- Right wall of the cover over a mower's batteries and generator.
- Datum: x from the machine's centre line, y forward from the rear panel's inner face, z up from the deck.
- Outer face at x 234. Battery tray inside, to x 220; frame rail outside, from x 240 and above z 207.
- Deck holes for M6: x 248, y 20.5, 96.5 and 172.5.
- Rear panel: M5 screws from behind at x 221, z 32 and 147. A socket on it fills x 176 to 224 above z 178.
- Top panel: underside at z 229.5; its tab takes an M5 screw from outside at y 104.5, z 194.
- The generator's warm air must get out.
- Rain and vibration; 600 a year.

Three neighbours bolt to this wall, and a rail overhangs it. One 1.5 mm DC01 sheet with two bends meets them all.

The foot turns outward, because the battery tray leaves only 12 mm inside. It is 25 mm wide, and its three bolts can be reached from the side under the rail. The rear flange turns inward along the rear panel's inner face and carries two M5 clinch nuts, so those screws go in from outside with nothing to hold. It stops at z 167, below the socket. A third clinch nut takes the top panel's tab, 13 mm below the rail.

Four upright slots, 100 × 8 mm, give some 31 cm² for the air. They reach up to z 172, and at 8 mm they let in no more than a fingertip. The upper edge stays plain, 1.5 mm below the top panel.

CAD program (FreeCAD, mm):

```python
"""Right cover side, in the machine's own frame: the deck's top lies at z 158, and the rear panel's inner face at y -254.5."""

import FreeCAD as App
import Part
from FreeCAD import Vector
from math import cos, radians, sin

CLEAR = {3: 3.4, 4: 4.5, 5: 5.5, 6: 6.6, 8: 9, 10: 11}  # clearance holes, ISO 273
CLINCH_HOLE = {5: 6.4, 6: 8.7}

DECK_Z = 158
SHEET = 1.5
BAY_X, BAY_FRONT, BAY_BACK, BAY_TOP, BAY_FLANGE, BAY_FOOT = 234, -62, -256, 389, 24, 25
BAY_SLOTS, BAY_SLOT = [(y, 280) for y in (-115, -140, -165, -190)], (100, 8)
BAY_BOLTS = [(248, y) for y in (-82, -158, -234)]
BACK_SCREWS = [(221, 190), (221, 305)]
BACK_FLANGE_Z = 325
TAB_AT = (-150, 352)


def slab(x, y, z):
    """A block between the given limits."""
    return Part.makeBox(x[1] - x[0], y[1] - y[0], z[1] - z[0], Vector(x[0], y[0], z[0]))


def flange(root, onward, inward, width, t, leg):
    """A square bend and its leg. root: the middle of the edge, on the bend's hollow side. The inside radius is one thickness."""
    across = onward.cross(inward)
    centre = root + inward * t - across * (width / 2)

    def arc(size):
        return [centre + (onward * sin(radians(a)) - inward * cos(radians(a))) * size for a in (0, 45, 90)]

    inner, outer = arc(t), arc(2 * t)
    run = inward * leg
    corners = [inner[2], inner[2] + run, outer[2] + run, outer[2]]
    edges = [Part.Arc(*inner).toShape(),
             *[Part.LineSegment(a, b).toShape() for a, b in zip(corners, corners[1:])],
             Part.Arc(*outer).toShape(),
             Part.LineSegment(outer[0], inner[0]).toShape()]
    return Part.Face(Part.Wire(edges)).extrude(across * width)


def slot(x, y, z, length, width, depth):
    """An upright slot centred on y and z, cut from x along +x."""
    r, h = width / 2, length / 2
    a, b = Vector(x, y - r, z - h + r), Vector(x, y + r, z - h + r)
    c, d = Vector(x, y + r, z + h - r), Vector(x, y - r, z + h - r)
    edges = [Part.Arc(a, Vector(x, y, z - h), b).toShape(),
             Part.LineSegment(b, c).toShape(),
             Part.Arc(c, Vector(x, y, z + h), d).toShape(),
             Part.LineSegment(d, a).toShape()]
    return Part.Face(Part.Wire(edges)).extrude(Vector(depth, 0, 0))


SIDEWAYS = Vector(1, 0, 0)
LENGTHWAYS = Vector(0, -1, 0)
UP = Vector(0, 0, 1)
DOWN = Vector(0, 0, -1)

t, low, high, rear = SHEET, DECK_Z + 2 * SHEET, BAY_TOP - 2 * SHEET, BAY_BACK + 3 * SHEET

side = slab((BAY_X - t, BAY_X), (rear, BAY_FRONT), (low, high))
foot = flange(Vector(BAY_X, (rear + 1 + BAY_FRONT) / 2, low), DOWN, SIDEWAYS, BAY_FRONT - rear - 1, t, BAY_FOOT - t)
back = flange(Vector(BAY_X - t, rear, (low + 1 + BACK_FLANGE_Z) / 2), LENGTHWAYS, Vector(-1, 0, 0),
              BACK_FLANGE_Z - low - 1, t, BAY_FLANGE - 2 * t)
side = side.multiFuse([foot, back]).removeSplitter()

cuts = [slot(BAY_X - t, y, z, *BAY_SLOT, t) for y, z in BAY_SLOTS]
cuts += [Part.makeCylinder(CLEAR[6] / 2, t, Vector(x, y, DECK_Z), UP) for x, y in BAY_BOLTS]
cuts += [Part.makeCylinder(CLINCH_HOLE[5] / 2, 2 * t, Vector(x, BAY_BACK + 2 * t, z), LENGTHWAYS) for x, z in BACK_SCREWS]
cuts.append(Part.makeCylinder(CLINCH_HOLE[5] / 2, t, Vector(BAY_X - t, *TAB_AT), SIDEWAYS))

result = side.cut(cuts).removeSplitter()
Part.show(result)
```
